Two equal shafts in a robot's forearm are linked by a toothed belt. One pulley is wanted that fits both.

- Belt: HTD 5M, 640 mm long, 15 mm wide; shafts 240 mm apart; ratio 1:1.
- Shafts: Ø19, with a 6 mm key whose top lies 12 mm from the axis. At least 6 mm of the key's straight length lies in the pulley.
- Each pulley is clamped endwise. On one shaft the seat is 16.5 mm long, and the pulley has to stand out past its end.
- Separate discs guide the belt on one shaft.
- Peak torque 7 N m, reversing, at up to 3,600 rpm, with frequent starts.
- Dry, under a cover.
- Two per robot, 600 a year.

The belt's length settles the teeth: (640 - 2 x 240) / 5 = 32 on each pulley. The pitch diameter is 50.9 mm, and the tips lie at 49.8 mm, as the HTD profile asks.

Frequent starts favour a light part. In 6061-T6 it weighs about 67 g, a third of steel. The key is the place to check: 7 N m at 9.5 mm radius is 740 N, and on 6 x 2.5 mm that is 49 MPa, which the alloy bears easily. About 10 mm of metal remains between the keyway and the grooves.

The face is 17 mm wide, 2 mm more than the belt. The pulley has no flanges of its own, so it stays a plain turned blank, and the grooves can be milled from both ends. The keyway is the datum for them, so that the two halves meet. Anodising could harden the teeth against wear.

The part in CadQuery (millimetres):

```python
"""Pulley."""

import math
import cadquery as cq


def polar(radius, angle):
    return radius * math.cos(math.radians(angle)), radius * math.sin(math.radians(angle))


SHAFT = 19
KEY = (6, 12)  # width, and its top from the axis
BELT_PITCH = 5
PULLEY_TEETH = 32
BELT_WIDTH = 15
PULLEY_D = round(BELT_PITCH * PULLEY_TEETH / math.pi - 1.14, 1)  # HTD 5M: the tips lie 0.57 under the pitch line
PULLEY_H = BELT_WIDTH + 2
PULLEY_GROOVE = (1.65, 2.16, 0.45)  # HTD 5M: radius and depth of the groove, radius of the tips

MOTOR_BORE = SHAFT / 2 + 0.005
PULLEY = [(MOTOR_BORE + 0.5, 0), (PULLEY_D / 2, 0), (PULLEY_D / 2, PULLEY_H), (MOTOR_BORE + 0.5, PULLEY_H), (MOTOR_BORE, PULLEY_H - 0.5), (MOTOR_BORE, 0.5)]


def pulley_groove():
    """One groove on the u axis: a tip's arc, the root's and the next tip's, each as start, middle and end."""
    root, depth, tip = PULLEY_GROOVE
    r, a, b = PULLEY_D / 2, PULLEY_D / 2 - depth + root, PULLEY_D / 2 - tip
    angle = math.degrees(math.acos((a * a + b * b - (root + tip) ** 2) / (2 * a * b)))
    centre, land = cq.Vector(*polar(b, angle)), cq.Vector(*polar(r, angle))
    waist = centre + (cq.Vector(a, 0) - centre).normalized() * tip
    middle = centre + (waist + land - centre * 2).normalized() * tip
    upper = [p.toTuple()[:2] for p in (waist, middle, land)]
    lower = [(u, -v) for u, v in upper[::-1]]
    return lower, [lower[-1], (r - depth, 0), upper[0]], upper


arcs = pulley_groove()
gap = cq.Workplane("XY").moveTo(*arcs[0][0])
for _, middle, end in arcs:
    gap = gap.threePointArc(middle, end)
gap = gap.lineTo(PULLEY_D / 2 + 1, 0).close().extrude(PULLEY_H)

grooves = (
    cq.Workplane("XY")
    .polarArray(0, 0, 360, PULLEY_TEETH)
    .eachpoint(lambda loc: gap.val().moved(loc))
)

width, top = KEY
keyway = cq.Workplane("XY").box(top + 0.3, width, PULLEY_H, centered=(False, True, False))

result = (
    cq.Workplane("XZ")
    .polyline(PULLEY)
    .close()
    .revolve(360, (0, 0), (0, 1))
    .cut(grooves)
    .cut(keyway)
)
```
